In a small drone, a plate separates the battery from the flight board above it, and keeps the battery's connector in place. Datum: the plane of four post tops, on the drone's centreline; y points aft, z up.

- Posts stand at (±15.7, -15) and (±15.7, 21), with pilots for 1.7 mm screws that also hold the flight board.
- Rubber rings, 4.4 mm across, sit over the posts with their undersides at z = 1.
- The battery's top is at z = -0.8. It is 27 mm wide and slides in from the rear.
- The flight board's underside is at z = 2, and soldered pins reach down to z = 1.3. The pins lie at |x| above 6, or forward of y = -14.
- The connector pair, 10.2 wide and 5.2 high, lies from y = 20 to 36 in a board notch that is 14 wide and runs from y = 16 to the board's rear edge at y = 30. It is pushed in from the rear. Two solder cups, 2 mm across, 2 long and 5 apart, point forward from it, and two more point aft.
- Mass matters. 50,000 a year.

Only 2.8 mm separates battery and board, so the cover is a flat 1 mm ABS plate, 30 x 54 mm. It leaves 0.3 mm under the soldered pins. Round pads with 1.9 mm holes sit on the posts, where the board's own screws clamp them, so the plate needs no fixings of its own.

Three 11 x 8 mm openings along the middle save about a quarter of a gram. They stay clear of the pins, which therefore always have plastic between them and the cell.

For the connector, two cheeks stand 10.5 mm apart and 2.6 mm high, half the connector's height. They flare only behind y = 30, where the board's notch ends, and so guide the pair in. A 2 mm wide stop fits between the forward solder cups to take the push. At 1.2 mm thick it would be too weak: a thumb's 10 N at its top, 2.6 mm up, would stress its root to 10 x 2.6 / (2 x 1.2² / 6) = 54 MPa, where ABS bears about 40. The stop is therefore 3 mm long, which brings this down to 9 MPa and still clears the notch's front edge by 0.9 mm. Everything stands straight up from the plate, so a plain two-part mould makes it. The cheeks and the stop would drag in the mould without draft, so their sides have 1 degree, which takes 0.05 mm off each side at the top.

CAD program (CadQuery, mm):

```python
"""Bay cover."""

import cadquery as cq

WALL = 1
DRAFT = 1  # degrees a side
SIDES = (1, -1)
BATTERY = (27, 57, 15)
BATTERY_FRONT = -19
BATTERY_END = BATTERY_FRONT + BATTERY[1]
BAY_COVER_END = 35.5
BAY_ROOF = 35
POSTS = [(s * 15.7, y) for y in (-15, 21) for s in SIDES]
RING_D = 4.4
POWER_WIDTH, POWER_SOCKET_BODY, POWER_PLUG_BODY, POWER_CUP = 10.2, 9, 7, 2  # XT30U, 20 long when mated
POWER_MOUTH = (0, BATTERY_END - POWER_CUP - POWER_PLUG_BODY, BAY_ROOF + WALL)
LARGE = 1.7

side, front, mouth = POWER_WIDTH / 2 + 0.15, POWER_MOUTH[1] - POWER_SOCKET_BODY, POWER_MOUTH[1] + 2

plate = (
    cq.Workplane("XY", origin=(0, BAY_COVER_END - 54 / 2, 0))
    .rect(BATTERY[0] + 3, 54)
    .extrude(WALL)
    .edges("|Z")
    .fillet(2)
)
rings = cq.Workplane("XY").pushPoints(POSTS).circle(RING_D / 2 + 0.1).extrude(WALL)
holes = cq.Workplane("XY").pushPoints(POSTS).circle(LARGE / 2 + 0.1).extrude(WALL)
# openings over the cell; the solid strips round them lie under the sockets' pins
openings = (
    cq.Workplane("XY", origin=(0, 1, 0))
    .rarray(1, 10, 1, 3)
    .rect(11, 8)
    .extrude(WALL)
    .edges("|Z")
    .fillet(1.5)
)
part = plate.union(rings).cut(holes).cut(openings)

# The cradle for the mated battery plug and socket: two flared cheeks and a stop
cheek = [(side, front + 1), (side + 1.1, front + 1), (side + 1.1, mouth - 0.3), (side + 3.2, mouth + 2.7), (side + 2.3, mouth + 3.3), (side, mouth)]
for s in SIDES:
    part = part.union(
        cq.Workplane("XY", origin=(0, 0, WALL))
        .polyline([(s * x, y) for x, y in cheek[::s]])
        .close()
        .extrude(2.6, taper=DRAFT)
    )
part = part.union(
    cq.Workplane("XY", origin=(0, front - 0.1 - 3 / 2, WALL))
    .rect(2, 3)  # long enough to bear a thumb's push
    .extrude(2.6, taper=DRAFT)
)

result = part
```
